We need the floor member of a six-legged shaking table, bolted to concrete with M30 anchors. Datum: its centre, front at -y.

Three joint blocks, one at the front and the others turned 120° and 240° from it, each cover radii 945 to 1,210, 536 mm wide. Their M20 screws land at (across/radius, across being +x at the front) ±86.1/1,078.7, ±137.4/1,025.4, ±152.4/1,142.5 and ±203.7/1,089.2; a 16 mm dowel at 0/1,150, a 10 mm pin at 0/970. Guide fins take M12 at 204.7/942.6, 281.0/863.4, -283.9/1,018.9 and -360.2/939.7. Cable tie mounts take M5 at ±290/610.

Once only: manifold, M16 at x ±80, y -15 and 112.5; stand, M10 at ±29, -530; junction box, M6 at ±90, y -477 and -163; more cable tie mounts, M5 at x ±440, y -120, at x ±320, y 230, and at x -235, 195 and 235, y 120 and 760.

Each block is pulled by two legs, 64 kN each, 27° or more from upright in plain heave. Pit 3.0 m square, indoors. The crane lifts 2,000 kg. Our mills don't span this part. Ten a year.

The concrete gives the stiffness, so the base only has to spread the pull of the blocks and hold threads. One solid S355 plate does that without welding.

Its outline is a triangle with cut corners: three short sides of 465 mm, 1,365 mm from the centre. It is 2,597 mm wide, inside the pit. The area is 3.78 m², so 55 mm of thickness weighs 1,630 kg. At 70 mm it would be 2,080 kg, too heavy for the crane.

Two legs lift a corner with about 2 x 64 x 0.89 = 114 kN. Four anchors round each block take 29 kN each on average, through 33 mm holes.

The plate is flame-cut, its edges are bevelled 1 mm with a grinder, and it is drilled in a jig. Since no mill spans it, only the three block seats are made flat, by hand scraping. The M20 threads run right through. Threads for three lifting eyes and six levelling screws lie near the short sides.

CAD program (CadQuery, mm):

```python
"""Base plate."""

import math
import cadquery as cq

LOW_R, LOW_S = 1060, 168
UP_R, UP_S = 845, 150
LEG = 1270  # ball to ball, retracted
CORNERS = (0, 120, 240)
EDGE, LEAD = 1, 0.5
BASE_R, BASE_NOSE, BASE_T = 1365, 465, 55
EYE_R, JACK_X, JACK_R = 1315, 178, 1315
ANCHOR_D, ANCHORS = 33, [(205, 1255), (315, 1080)]  # across, radius: four M30 anchors round the line of each pair of legs
BLOCK_BOLT, DOWEL_Y = (74, 92), 90  # the bolts lie under the housings
DOWEL_D = 16
DIAMOND_SHANK = 10
HOUSING_H = 60
FIN_SPAN = (90, 240)
FIN_FOOT = 75
FIN_EDGE = 20
STAND_Y = -590
STAND_BOLT = (29, 60)
CENTRE_Y, CENTRE_BOLTS = 90, (80, (-105, 22.5))
BOX_Y = -320
BOX_BOLTS = (180, 314)
COARSE = {5: 0.8, 6: 1, 10: 1.5, 12: 1.75, 16: 2}
DRILL_POINT = 0.3  # of the diameter
Z = cq.Vector(0, 0, 1)


def turned(point, angle):
    p, a = cq.Vector(point), math.radians(angle)
    return cq.Vector(p.x * math.cos(a) - p.y * math.sin(a), p.x * math.sin(a) + p.y * math.cos(a))


def at_corners(points):
    return [turned(p, a) for a in CORNERS for p in points]


def lower_ball(side):
    return cq.Vector(side * LOW_S, -LOW_R)


def leg_run(side):
    """The way of a front leg in plan, from its lower ball to its upper one."""
    return turned((-side * UP_S, -UP_R), 60 * side) - lower_ball(side)


def four(wide, long):
    return [(a * wide / 2, b * long / 2) for a in (-1, 1) for b in (-1, 1)]


def drilled(wall, d, depth):
    """A blind hole below its mouth; depth is that of the full diameter."""
    return (
        cq.Workplane("XZ")
        .polyline([(0, 0), *wall, (d / 2, -depth), (0, -depth - DRILL_POINT * d)])
        .close()
        .revolve(360, (0, 0, 0), (0, 1, 0))
        .val()
    )


def tapped(m, length):
    pitch = COARSE[m]
    d = m - pitch
    return drilled([(m / 2, 0), (m / 2, -length), (d / 2, -length)], d, length + 3 * pitch)


def reamed(d, depth):
    return drilled([(d / 2 + LEAD, 0), (d / 2, -LEAD)], d, depth)


LOW_BOLTS, FIN_BOLTS = [], []
for side in (1, -1):
    run = leg_run(side)
    downhill = run.normalized()
    across = Z.cross(downhill)
    seat = lower_ball(side) - run * (HOUSING_H / LEG)
    LOW_BOLTS += [seat + downhill * a + across * b for a, b in four(*BLOCK_BOLT)]
    FIN_BOLTS += [
        lower_ball(side) + downhill * x + across * (FIN_FOOT - FIN_EDGE)
        for x in (FIN_SPAN[0] + FIN_EDGE, FIN_SPAN[1] - FIN_EDGE)
    ]

DOWELS = [(0, -LOW_R + s * DOWEL_Y) for s in (-1, 1)]  # the round dowel locates a block, and the diamond pin clocks it
CENTRE_MOUNTS = [(s * CENTRE_BOLTS[0], CENTRE_Y + y) for s in (-1, 1) for y in CENTRE_BOLTS[1]]
BRACKET_MOUNTS = [(s * STAND_BOLT[0], STAND_Y + STAND_BOLT[1]) for s in (-1, 1)]
BOX_MOUNTS = [(x, BOX_Y + y) for x, y in four(*BOX_BOLTS)]
LEG_TIE, ROUTE_TIES, CABINET_X, CABINET_Y = (290, -610), [(440, -120), (320, 230)], (235, -235, 195), (120, 760)
BASE_TIES = [
    *at_corners([(s * LEG_TIE[0], LEG_TIE[1]) for s in (1, -1)]),
    *[(s * x, y) for s in (1, -1) for x, y in ROUTE_TIES],
    *[(x, y) for x in CABINET_X for y in CABINET_Y],
]
BASE_CORNERS = at_corners([(s * BASE_NOSE / 2, -BASE_R) for s in (-1, 1)])
EYES = at_corners([(0, -EYE_R)])
JACKS = at_corners([(s * JACK_X, -JACK_R) for s in (-1, 1)])

# It is too large for the mill, so the three seats of the blocks are scraped flat by hand
base = (
    cq.Workplane("XY", origin=(0, 0, BASE_T))
    .polyline(BASE_CORNERS)
    .close()
    .extrude(-BASE_T)
    .faces("|Z")
    .edges()
    .chamfer(EDGE)
)

# Through holes
base = (
    base.pushPoints(at_corners(LOW_BOLTS) + EYES)
    .hole(20)
    .pushPoints(JACKS)
    .hole(24)
    .pushPoints(at_corners([(s * x, -r) for x, r in ANCHORS for s in (-1, 1)]))
    .cskHole(ANCHOR_D, ANCHOR_D + 2 * EDGE, 90)
)

# Blind holes
for points, hole in [
    (at_corners(DOWELS[:1]), reamed(DOWEL_D, 21)),
    (at_corners(DOWELS[1:]), reamed(DIAMOND_SHANK, 21)),
    (at_corners(FIN_BOLTS), tapped(12, 22)),
    (CENTRE_MOUNTS, tapped(16, 28)),
    (BRACKET_MOUNTS, tapped(10, 17)),
    (BOX_MOUNTS, tapped(6, 13)),
    (BASE_TIES, tapped(5, 10)),
]:
    base = base.pushPoints(points).cutEach(lambda loc: hole.moved(loc), True)

result = base
```
